A robot thumb ends in a rigid core with a bonded soft pad on its palm side and a separate hard back; 500 cores a year. From the end joint's axis, with z toward the tip and y toward the back, the core turns on a 2.97 mm pin in a fork 10.9 mm wide, on two flanged bushes with 4 mm seats 2 mm long and 0.36 mm flanges, with a torsion spring 6.2 mm across and 4.7 mm wide between them and a link's 2 mm pin at y 7.2, z −1.9. The hard back lies on the plane y 7 with two pegs of 4.42 mm, 2.5 mm long, at z 8 and 21.5; the whole tip reaches 40 mm beyond the axis and is about 23 wide, a touch sensor of 4.6 × 8 × 1 mm with a 2.5 mm wide tail must face the pinching fingers near its end, and the pad takes up to 26 N.

Pinching happens on the sloping end of the thumb, so the sensor has to be tilted there and backed by metal. The core is milled from 7075-T6 in one piece with its pivot and crank holes.

The tongue is 10 mm wide, 10.72 mm over the bush flanges, and a 5 mm window in it holds spring and link. Up to z 16.5 the metal keeps the thumb's outline on the palm side and the flanks, and is the visible surface there.

Beyond that a blade 10 mm wide and 7 mm thick runs on inside the pad to z 37.5. From z 29 its front slopes back by 30°, and the sensor lies on this slope in a pocket 1 mm deep. A groove and a 2.7 mm hole lead the tail down to the window.

The back of the core is flat at y 7 for bonding. Two holes 2.8 mm deep take the pegs, so the hard back is located while the adhesive sets.

CAD program (CadQuery, mm):

```python
"""Thumb tip."""

import math
import cadquery as cq

PIN_D = 3
PIVOT_BUSH = (PIN_D, 4, 2, 5.6, 0.36)
THUMB_CRANK_R, THUMB_CRANK_ANGLE = 7.5, 15
LINK_PIN = 2
FORK_W = 15
TONGUE_W = 10
WINDOW_W = 5
WINDOW_TOP = 7.5
SPRING_WIRE = 0.5
SPRING_R = 2.85
THUMB_SHOULDER = ((-6.5, 6.6), (3, 5.9), (13, -2.4))
CORE_W = 10
CORE_R = 2.5
SENSOR_W, SENSOR_L, SENSOR_T = 4.6, 8, 1
LEAD_D, LEAD_DEPTH = 2.7, 2.3  # the way for the sensor's flat tail, 2.5 wide
THUMB_TIP_ROWS = [(-9, 11.1, -5.5, 12.8, 2.7), (5, 11.1, -5.5, 12.9, 2.7), (16, 11.3, -5.7, 12.7, 2.6), (25, 11.2, -5.2, 11.9, 2.5), (31, 10.6, -3.4, 11.1, 2.4), (36, 8.5, 0.2, 10, 2.2), (39, 5, 3.6, 8.8, 2), (40.2, 1.2, 6.3, 7.7, 2)]
THUMB_BAND, NAIL_Y = 16.5, 7
BLADE_Y, BLADE_KNEE, BLADE_SLOPE, BLADE_END = 0, 29, 30, 37.5  # the blade's end slopes with the pad and carries the sensor
NAIL_PEGS, NAIL_PEG_D, NAIL_PEG_L = (8, 21.5), 4.5, 2.5


def sin(angle):
    return math.sin(math.radians(angle))


def cos(angle):
    return math.cos(math.radians(angle))


def even(rows, count):
    """Rows at even steps, on curves that pass through the given ones and never overshoot them."""
    steps = [math.hypot(b[0] - a[0], max(abs(v - u) for u, v in zip(a[1:4], b[1:4]))) for a, b in zip(rows, rows[1:])]
    rates = [[(v - u) / h for u, v in zip(a, b)] for a, b, h in zip(rows, rows[1:], steps)]
    slopes = [rates[0], *([2 * p * q / (p + q) if p * q > 0 else 0 for p, q in zip(a, b)] for a, b in zip(rates, rates[1:])), rates[-1]]
    out = []
    for i in range(count):
        s, k = i * sum(steps) / (count - 1), 0
        while k < len(steps) - 1 and s > steps[k]:
            s, k = s - steps[k], k + 1
        t, h = s / steps[k], steps[k]
        out.append([(1 + 2 * t) * (1 - t) ** 2 * a + t * (1 - t) ** 2 * h * p + t * t * (3 - 2 * t) * b + t * t * (t - 1) * h * q
                    for a, b, p, q in zip(rows[k], rows[k + 1], slopes[k], slopes[k + 1])])
    return out


def spaced(fine, count):
    """Points at even distances along a fine closed line, without the repeated last one."""
    run = [0]
    for a, b in zip(fine, fine[1:]):
        run.append(run[-1] + (b - a).Length)
    points = [fine[0]]
    for k in range(1, count):
        s = run[-1] * k / count
        i = sum(r <= s for r in run) - 1
        points.append(fine[i] + (fine[i + 1] - fine[i]) * ((s - run[i]) / (run[i + 1] - run[i])))
    return points


def full(value, n):
    return math.copysign(abs(value) ** (2 / n), value) if abs(value) > 1e-9 else 0


def oval_points(z, half, y0, y1, n):
    """A closed section; n = 2 is an ellipse, 4 a rounded square."""
    return spaced([cq.Vector(half * full(sin(t), n), (y0 + y1) / 2 + (y1 - y0) / 2 * full(cos(t), n), z) for t in range(361)], 24)


def loop(points):
    return cq.Wire.assembleEdges([cq.Edge.makeSpline(points, periodic=True, parameters=list(range(len(points) + 1)))])


def limb(rows, count=12):
    return cq.Workplane(obj=cq.Solid.makeLoft([loop(oval_points(*row)) for row in even(rows, count)]))


def rounded(width, height, r):
    return cq.Sketch().rect(width, height).vertices().fillet(r)


# the tongue's outline, with the eye for the link
y, z = THUMB_CRANK_R * cos(THUMB_CRANK_ANGLE), -THUMB_CRANK_R * sin(THUMB_CRANK_ANGLE)
outline = (
    cq.Sketch()
    .polygon([
        (-8, THUMB_BAND), (-8, 0.5), (-3.9, -3.9), (y - 0.6, z - 2.1), (y + 1.8, z - 1.3),
        (y + 2.2, z), (y + 2.2, 2.4), (NAIL_Y, 2.4), (NAIL_Y, THUMB_BAND), (-8, THUMB_BAND),
    ])
    .push([(y, z)])
    .circle(2.2)
    .reset()
    .clean()
)
tongue = cq.Workplane("YZ", origin=(-FORK_W, 0, 0)).placeSketch(outline).extrude(2 * FORK_W)

# What is taken off both sides of a tongue, under the shoulder.
start, middle, end = THUMB_SHOULDER
relief = (
    cq.Workplane("YZ", origin=(TONGUE_W / 2, 0, 0))
    .moveTo(*start)
    .threePointArc(middle, end)
    .lineTo(end[0] + 2, -12)
    .lineTo(start[0] - 2, -12)
    .close()
    .extrude(10)
)
cheeks = (
    cq.Workplane("XY")
    .pushPoints([(way * (TONGUE_W / 2 + 5), NAIL_Y + 5) for way in (1, -1)])
    .box(10, 10, 20)
)

# the blade, cut off along the sloping face that carries the sensor
BLADE_FACE = cq.Plane(origin=(0, BLADE_Y, BLADE_KNEE), xDir=(1, 0, 0), normal=(0, cos(BLADE_SLOPE), -sin(BLADE_SLOPE)))
SENSOR_UP = SENSOR_L / 2 + 0.9
blade = (
    cq.Workplane("XY", origin=(0, BLADE_Y, THUMB_BAND))
    .box(CORE_W, NAIL_Y - BLADE_Y, BLADE_END - THUMB_BAND, centered=(True, False, False))
    .edges("|Z and <Y")
    .fillet(CORE_R)
    .cut(cq.Workplane(BLADE_FACE).rect(20, 60).extrude(-20))
)

tip = (
    limb(THUMB_TIP_ROWS, 24)
    .intersect(tongue)
    .cut(relief)
    .cut(relief.mirror("YZ"))
    .cut(cheeks)
    .union(blade)
)

# The window for spring and link
for floor, top in ((SPRING_R + SPRING_WIRE / 2, WINDOW_TOP), (15, 2.4)):
    tip = tip.cut(
        cq.Workplane("XZ", origin=(0, floor, top - 25 / 2))
        .placeSketch(rounded(WINDOW_W, 25, 1.6))
        .extrude(25)
    )

# the pivot holes
right = cq.Workplane("YZ", origin=(TONGUE_W / 2, 0, 0))
left = cq.Workplane(cq.Plane(origin=(-TONGUE_W / 2, 0, 0), xDir=(0, 1, 0), normal=(-1, 0, 0)))
for side in (right, left):
    tip = tip.copyWorkplane(side).pushPoints([(0, 0)]).cskHole(PIVOT_BUSH[1], PIVOT_BUSH[1] + 0.4, 90)
tip = tip.copyWorkplane(right).pushPoints([(y, z)]).cskHole(LINK_PIN, LINK_PIN + 0.4, 90)

# the sensor's seat with the way for its tail
seat = (
    cq.Workplane(BLADE_FACE)
    .center(0, -SENSOR_UP)
    .placeSketch(rounded(SENSOR_W + 0.2, SENSOR_L + 0.2, 1.1))
    .extrude(SENSOR_T)
)
groove_l = BLADE_KNEE + SENSOR_UP * cos(BLADE_SLOPE) - THUMB_BAND - SENSOR_L / 2 + 1.5
groove = (
    cq.Workplane("XZ", origin=(0, BLADE_Y + LEAD_DEPTH, THUMB_BAND + 0.3 + groove_l / 2))
    .placeSketch(rounded(LEAD_D + 0.1, groove_l, 1.1))
    .extrude(LEAD_DEPTH)
)
# From the window's roof up to the groove in the core's face.
lead = (
    cq.Workplane("XY", origin=(0, BLADE_Y + LEAD_DEPTH - LEAD_D / 2 - 0.05, WINDOW_TOP - 1))
    .circle(LEAD_D / 2)
    .extrude(THUMB_BAND - WINDOW_TOP + 2.6)
)
tip = tip.cut(seat).cut(groove).cut(lead)

pegs = (
    cq.Workplane("XZ", origin=(0, NAIL_Y, 0))
    .pushPoints([(0, peg_z) for peg_z in NAIL_PEGS])
    .circle(NAIL_PEG_D / 2)
    .extrude(NAIL_PEG_L + 0.3, both=True)
)

result = tip.cut(pegs)
```
